Fixed body of a solar tracker's worm slewing drive. Heights count from the post's plate, radii from the slewing axis.

- Post: 15 M16 bolts from below on 175 mm, spaced as 16; the empty place faces the worm.
- Inner bearing ring: 220.9 mm across, seated at height 21, held by four M8 screws on 186 mm (first 33.75 degrees anticlockwise of the empty place), heads sunk in the post face.
- Worm wheel: 307.6 mm across, its lower edge chamfered 7 mm, turning between heights 31 and 79.
- Worm: axis 178 mm out, at height 51.
- Each side of its middle: needle bearing 78 × 35 mm centred at 87, thrust bearing 78 mm across, and a cap at 135.5 held by four M14 screws on a 98 × 33 mm grid.
- Ring seal: 330 mm seat, rim at height 101.
- Three R 1/8 grease nipples.
- Storm load: 253 kN on either cap, 83 kN on a needle bearing, away from the wheel.
- Outdoors; 5,000 a year.

Pan and barrel run into each other, so I cast them as one piece in ductile iron, in sand. The parting runs through the worm's axis, with 1 degree of draft.

The worm's load reaches the post through the floor. It is 26 mm thick toward the worm and thinned from below to 8 mm on the far side. An 8 mm deep register holds the inner ring, which fixes the centre distance.

The barrel is 98 mm outside with a 70 mm cored tunnel. Lugs reach out to 66 mm radius to give the cap screws metal, with threads 30 mm deep. Both needle seats are bored in line to 77.95 mm, for a press fit against a shoulder.

The mesh window cuts into the needle seats only on the wheel's side. The worm is always pushed the other way, so the loaded side stays whole. The window's corners remain the most stressed place.

The part in FreeCAD (millimetres):

```python
"""Housing."""

import math
import FreeCAD as App
import Part
from FreeCAD import Vector

THREADS = {5: (0.8, 4.2), 6: (1, 5), 8: (1.25, 6.8), 10: (1.5, 8.5), 14: (2, 12), 16: (2, 14)}  # ISO 261: pitch, tap drill
CLEAR = {6: 6.6, 8: 9, 10: 11, 14: 15, 16: 18}
DRAFT = 1
EDGE = 1
BORE = 145
BOLT = 16
BOLTS = 16
FIXED_PCD = 175
BOLT_STEP = 360 / BOLTS
AXIS_Z = 51  # ball plane and worm axis
RACE_D, RING_GAP = 222, 1
INNER_R, OUTER_R = (RACE_D - RING_GAP) / 2, (RACE_D + RING_GAP) / 2
INNER_LOW = -30
KEEPER = 8
KEEPER_SINK = (14.5, 10)
RING_SCREW_PCD = 186
CENTRES = 178
PAN_R, RIM_Z = 170, 101
PAN_IN_R, PAN_CORNER, PAN_CHAMFER = 155.5, 20, 8
FOOT_D, PAN_Z, FLOOR_Z = 222.5, 3, 29
SCOOP_R, SCOOP_Y, SCOOP_Z, SCOOP_SLOPE = 118, -40, 21, 20  # away from the worm the floor is thinned from below
TUNNEL_D, WINDOW = 70, (176, 42)  # the cored room of the worm, and its round-ended opening to the wheel
SEAT_Z = AXIS_Z + INNER_LOW
BARREL_R, FACE_X, BARREL_BLEND = 49, 135.5, 4
LUG_R, LUG_FLAT, LUG_SLOPE, LUG_X, LUG_ROUND, LUG_BLEND = 66, 46, 20, 97, 6, 12
NIPPLE_D = 9.728
NIPPLE_DRILL = 8.8
NIPPLE_DEPTH = 10
NIPPLE_SPOT = 14
NIPPLE_X, NIPPLE_SINK = 108, 1.6
NIPPLE_WELL, BEARING_WAY_SLOPE, BEARING_WAY_L = 15, 20, 24
NIPPLES = [(x, -CENTRES - r + NIPPLE_SINK, AXIS_Z) for x, r in ((-NIPPLE_X, LUG_R), (0, BARREL_R), (NIPPLE_X, LUG_R))]
WAY_D = 4
SEAL_R, SEAL_H = 165, 8.5
BARB = 1
BARB_H = 3
BARB_PLAY = 0.2
NEEDLE_D = 78
NEEDLE_W = 35
THRUST_D = 78
THRUST_T = 22
NEEDLE_SEAT_D, BARREL_BORE = NEEDLE_D - 0.05, THRUST_D + 1
CAP_SPIGOT_L = 7
SHIM_T = 0.5
SHIM_X = FACE_X - CAP_SPIGOT_L - SHIM_T
SHOULDER_X = SHIM_X - THRUST_T
NEEDLE_X = SHOULDER_X - 1.5 - NEEDLE_W
CAP_RING = (BARREL_BORE, 2)
CAP_SCREW = 14
CAP_SCREW_DEPTH = 30
CAP_SCREW_GRID = (98, 33)
X, Y, Z = Vector(1, 0, 0), Vector(0, 1, 0), Vector(0, 0, 1)


def from_foot(radius, count, start):
    """Places on a circle under the foot, from which holes go up."""
    angles = [math.radians(start + i * 360 / count) for i in range(count)]
    return [App.Placement(Vector(radius * math.cos(a), radius * math.sin(a), 0), App.Rotation(X, 180)) for a in angles]


FIXED_HOLES = from_foot(FIXED_PCD / 2, BOLTS, -90)[1:]  # the sixteenth place, toward the worm, stays empty
RING_SCREWS = from_foot(RING_SCREW_PCD / 2, 4, 1.5 * BOLT_STEP)
CAP_SCREWS = [App.Placement(Vector(i * CAP_SCREW_GRID[0] / 2, j * CAP_SCREW_GRID[1] / 2, 0), App.Rotation()) for i in (-1, 1) for j in (-1, 1)]


def on_worm(x, way=1):
    """A place on the worm's axis whose z points along +x (1) or -x (-1)."""
    return App.Placement(Vector(x, -CENTRES, AXIS_Z), App.Rotation(Vector(0, 1, 0), Vector(0, 0, way), Vector(way, 0, 0)))


def half_section(*points):
    """The face that is revolved about z, through (radius, z) or (radius, z, corner radius)."""
    spots = [Vector(p[0], 0, p[1]) for p in points]
    corners = []
    for i, p in enumerate(points):
        spot = spots[i]
        if len(p) == 2:
            corners.append([spot])
            continue
        before = (spots[i - 1] - spot).normalize()
        after = (spots[(i + 1) % len(spots)] - spot).normalize()
        half = before.getAngle(after) / 2
        reach = p[2] / math.tan(half)
        inward = (before + after).normalize()
        corners.append([spot + before * reach, spot + inward * (p[2] / math.sin(half) - p[2]), spot + after * reach])
    edges = []
    for corner, following in zip(corners, corners[1:] + corners[:1]):
        if len(corner) == 3:
            edges.append(Part.Arc(*corner).toShape())
        edges.append(Part.LineSegment(corner[-1], following[0]).toShape())
    return Part.Face(Part.Wire(edges))


def drill(body, places, *steps):
    """The body with holes of each (radius, depth) down along -z of the places."""
    for radius, depth in steps:
        body = body.cut([Part.makeCylinder(radius, depth, Vector(), Vector(0, 0, -1)).transformed(at.toMatrix()) for at in places])
    return body


def tapped(d, depth, spare=3):
    """A blind thread, drilled some pitches deeper."""
    pitch, tap = THREADS[d]
    return (d / 2, depth), (tap / 2, depth + spare * pitch)


def gland(ring):
    """Outer radius and depth of the groove that squeezes an O-ring by a fifth."""
    bore, cord = ring
    return bore / 2 + 1.4 * cord, 0.8 * cord


def above(place):
    """A block that holds all that lies above the xy plane of a place."""
    return Part.makeBox(6 * PAN_R, 6 * PAN_R, 2 * PAN_R, Vector(-3 * PAN_R, -3 * PAN_R, 0)).transformed(place.toMatrix())


def middle(edge):
    """The point halfway along an edge."""
    return edge.valueAt((edge.FirstParameter + edge.LastParameter) / 2)


def worm_barrel():
    """The barrel about the x axis, with a lug on either side of each end."""
    slope = math.tan(math.radians(LUG_SLOPE))
    tip = Vector(LUG_X - LUG_R * slope, 0, 0)
    profile = Part.Face(Part.makePolygon([tip, Vector(PAN_R, 0, 0), Vector(PAN_R, 0, -LUG_R), Vector(LUG_X, 0, -LUG_R), tip]))
    lug = profile.revolve(Vector(), X, 180)

    # the wedge whose sides are the sloping faces of the lug
    wide, high = LUG_FLAT / math.sin(math.radians(LUG_SLOPE)), LUG_FLAT / math.cos(math.radians(LUG_SLOPE))
    ridge = Vector(0, wide, 0)
    wedge = Part.Face(Part.makePolygon([ridge, Vector(0, -wide, 2 * high), Vector(0, -wide, -2 * high), ridge]))
    lug = lug.common(wedge.extrude(Vector(2 * PAN_R, 0, 0)))
    lug = lug.makeFillet(LUG_ROUND, [e for e in lug.Edges if e.CenterOfMass.x < FACE_X and e.CenterOfMass.y > 5])

    lugs = [lug, lug.mirror(Vector(), Y)]
    lugs += [one.mirror(Vector(), X) for one in lugs]
    along = App.Placement(Vector(-PAN_R, 0, 0), on_worm(0).Rotation)
    barrel = Part.makeCylinder(BARREL_R, 2 * PAN_R).transformed(along.toMatrix())
    barrel = barrel.multiFuse(lugs).removeSplitter()

    # where the lugs meet the barrel
    joint = []
    for e in barrel.Edges:
        p = middle(e)
        if 1 < abs(p.x) < PAN_R - 1 and abs(math.hypot(p.y, p.z) - BARREL_R) < 0.01:
            joint.append(e)
    return barrel.makeFillet(LUG_BLEND, joint)


def housing_body():
    """The outside of the casting."""
    lean = math.tan(math.radians(DRAFT))
    barrel = worm_barrel().translated(Vector(0, -CENTRES, AXIS_Z))

    scoop = half_section((SCOOP_R, 0), (SCOOP_R + SCOOP_Z * lean, SCOOP_Z, BARREL_BLEND), (PAN_R + 1, SCOOP_Z, PAN_CORNER),
                         (PAN_R + 1, AXIS_Z), (2 * PAN_R, AXIS_Z), (2 * PAN_R, 0))
    scoop = scoop.rotated(Vector(), Z, -90).revolve(Vector(), Z, 360)
    scoop = scoop.cut(above(App.Placement(Vector(0, SCOOP_Y, PAN_Z), App.Rotation(X, SCOOP_SLOPE))))

    pan = half_section((0, 0), (FOOT_D / 2, 0), (FOOT_D / 2 + PAN_Z * lean, PAN_Z, 2),
                       (PAN_R - (AXIS_Z - PAN_Z) * lean, PAN_Z, PAN_CORNER), (PAN_R, AXIS_Z), (PAN_R - LUG_R * lean, AXIS_Z + LUG_R), (0, AXIS_Z + LUG_R))
    pan = pan.rotated(Vector(), Z, 90).revolve(Vector(), Z, 360)

    body = pan.fuse(barrel)
    skins = (pan.Shells[0], barrel.Shells[0])
    joint = [e for e in body.Edges if all(Part.Vertex(middle(e)).distToShape(skin)[0] < 0.01 for skin in skins)]
    body = body.makeFillet(BARREL_BLEND, joint)
    body = body.cut(scoop)
    body = body.cut(above(App.Placement(Vector(0, 0, RIM_Z), App.Rotation())))
    for end in (on_worm(FACE_X), on_worm(-FACE_X, -1)):
        body = body.cut(Part.makeCylinder(LUG_R + BARREL_BLEND, PAN_R).transformed(end.toMatrix()))
    return body


def worm_room(length):
    """The tunnel and the window, which are left as cast."""
    tunnel = Part.makeCylinder(TUNNEL_D / 2, length, Vector(0, 0, -length / 2)).transformed(on_worm(0).toMatrix())
    r = WINDOW[1] / 2
    x = WINDOW[0] / 2 - r
    low, high = AXIS_Z - r, AXIS_Z + r
    slot = Part.Wire([
        Part.LineSegment(Vector(-x, -CENTRES, low), Vector(x, -CENTRES, low)).toShape(),
        Part.Arc(Vector(x, -CENTRES, low), Vector(x + r, -CENTRES, AXIS_Z), Vector(x, -CENTRES, high)).toShape(),
        Part.LineSegment(Vector(x, -CENTRES, high), Vector(-x, -CENTRES, high)).toShape(),
        Part.Arc(Vector(-x, -CENTRES, high), Vector(-x - r, -CENTRES, AXIS_Z), Vector(-x, -CENTRES, low)).toShape(),
    ])
    window = Part.Face(slot).extrude(Vector(0, CENTRES - OUTER_R, 0))
    return tunnel, window


BARB_GROOVE = [(SEAL_R + r, RIM_Z - SEAL_H + z) for r, z in ((BARB + BARB_PLAY, 0), (BARB + BARB_PLAY, BARB_H + BARB_PLAY), (0, BARB_H + BARB_PLAY))]
PAN_ROOM = [(0, 0), (BORE / 2, 0), (BORE / 2, SEAT_Z), (INNER_R - EDGE / 2, SEAT_Z), (INNER_R, SEAT_Z + EDGE / 2), (INNER_R, FLOOR_Z),
            (PAN_IN_R - PAN_CHAMFER, FLOOR_Z), (PAN_IN_R, FLOOR_Z + PAN_CHAMFER),
            (PAN_IN_R, RIM_Z - SEAL_H), *BARB_GROOVE, (SEAL_R, RIM_Z - EDGE / 2), (SEAL_R + EDGE / 4, RIM_Z), (0, RIM_Z)]
BEARING_WAYS = [App.Placement(Vector(x, y + 0.6 * NIPPLE_DEPTH, z), App.Rotation(X, 90) * App.Rotation(Y, -math.copysign(BEARING_WAY_SLOPE, x)))
                for x, y, z in NIPPLES[::2]]  # grease enters at the thrust rollers and leaves through the needles

housing = housing_body()
housing = housing.cut(half_section(*PAN_ROOM).revolve(Vector(), Z, 360))
for room in worm_room(2 * FACE_X):
    housing = housing.cut(room)

ends = [on_worm(FACE_X), on_worm(-FACE_X, -1)]
housing = drill(housing, ends, gland(CAP_RING), (BARREL_BORE / 2, FACE_X - NEEDLE_X - NEEDLE_W), (NEEDLE_SEAT_D / 2, FACE_X - NEEDLE_X))
housing = drill(housing, [end * at for end in ends for at in CAP_SCREWS], *tapped(CAP_SCREW, CAP_SCREW_DEPTH))

housing = drill(housing, FIXED_HOLES, (CLEAR[BOLT] / 2, RIM_Z))
housing = drill(housing, RING_SCREWS, (KEEPER_SINK[0] / 2, KEEPER_SINK[1]), (CLEAR[KEEPER] / 2, RIM_Z))

nipples = [App.Placement(Vector(*at), App.Rotation(X, 90)) for at in NIPPLES]
housing = housing.cut([Part.makeCylinder(NIPPLE_SPOT / 2, NIPPLE_DEPTH).transformed(at.toMatrix()) for at in nipples])
housing = drill(housing, nipples, (NIPPLE_D / 2, NIPPLE_DEPTH), (NIPPLE_DRILL / 2, NIPPLE_WELL))
for at in BEARING_WAYS:
    housing = housing.cut(Part.makeCylinder(WAY_D / 2, BEARING_WAY_L, Vector(0, 0, -BEARING_WAY_L)).transformed(at.toMatrix()))

result = housing
Part.show(result)
```
